Fitters set the height of a raised floor by turning this part on an M18 x 2.5 stud. It rests on the end of a tube, 22 mm outside and 18.4 mm inside, and carries up to 22,750 N. At the lowest setting the stud's thread ends 6.5 mm above the tube's end; the floor's framework comes down to 11.5 mm above it, and a spanner must still swing beneath. A bought M4 set screw, 4 mm long with its brass tip, has to lock the part to the stud at any angle without standing proud. The floor is indoors; 800,000 a year.

Height is the tight dimension, so I take the outline of a thin M18 nut to ISO 4035: 27 mm across flats and 9 mm high. That leaves 2.5 mm under the framework, and fits a common spanner.

Nine millimetres holds 3.6 pitches, of which 2.6 engage at the lowest setting. The thread's shear stress there is about 22,750 / (π x 15 x 6.5 x 0.75) = 99 MPa, which cold-heading steel C10C carries. The hexagon covers the whole end of the tube.

The lock screw goes through the middle of one flat. From thread to flat the wall is 4.5 mm, so the 4 mm screw ends 0.5 mm below the surface, and still below it when slackened half a turn. There is 2.5 mm of steel above and below its hole.

The blank is cold formed and pierced, then cross-drilled, tapped and zinc plated. Both ends have 30 degree corner chamfers.

The model, in FreeCAD:

```python
"""Nut."""

import FreeCAD as App
import Part
from FreeCAD import Vector
from math import cos, radians, sin, tan

STUD_D = 18
NUT_AF, NUT_H, NUT_CHAMFER = 27, 9, 30  # the outline of ISO 4035 M18
LOCK_D = 4
NUT_R = NUT_AF / 2 / cos(radians(30))

# double cone that bevels the corners of the hexagon
# (drawn towards a flat, so that its seam stays clear of the corners)
profile = Part.makePolygon([
    Vector(0, 0, 0),
    Vector(0, NUT_AF / 2, 0),
    Vector(0, NUT_AF / 2 + NUT_H / 2 / tan(radians(NUT_CHAMFER)), NUT_H / 2),
    Vector(0, NUT_AF / 2, NUT_H),
    Vector(0, 0, NUT_H),
    Vector(0, 0, 0),
])
bevel = Part.Face(profile).revolve(Vector(0, 0, 0), Vector(0, 0, 1), 360)

# lock screw hole, through one flat only
lock = Part.makeCylinder(LOCK_D / 2, NUT_R, Vector(0, 0, NUT_H / 2), Vector(0, -1, 0))

corners = [
    Vector(NUT_R * cos(radians(a)), NUT_R * sin(radians(a)), 0)
    for a in range(0, 360, 60)
]
hexagon = Part.Face(Part.makePolygon(corners + corners[:1]))

nut = (
    hexagon.extrude(Vector(0, 0, NUT_H))
    .common(bevel)
    .cut(Part.makeCylinder(STUD_D / 2, NUT_H))
    .cut(lock)
)

result = nut
Part.show(result)
```
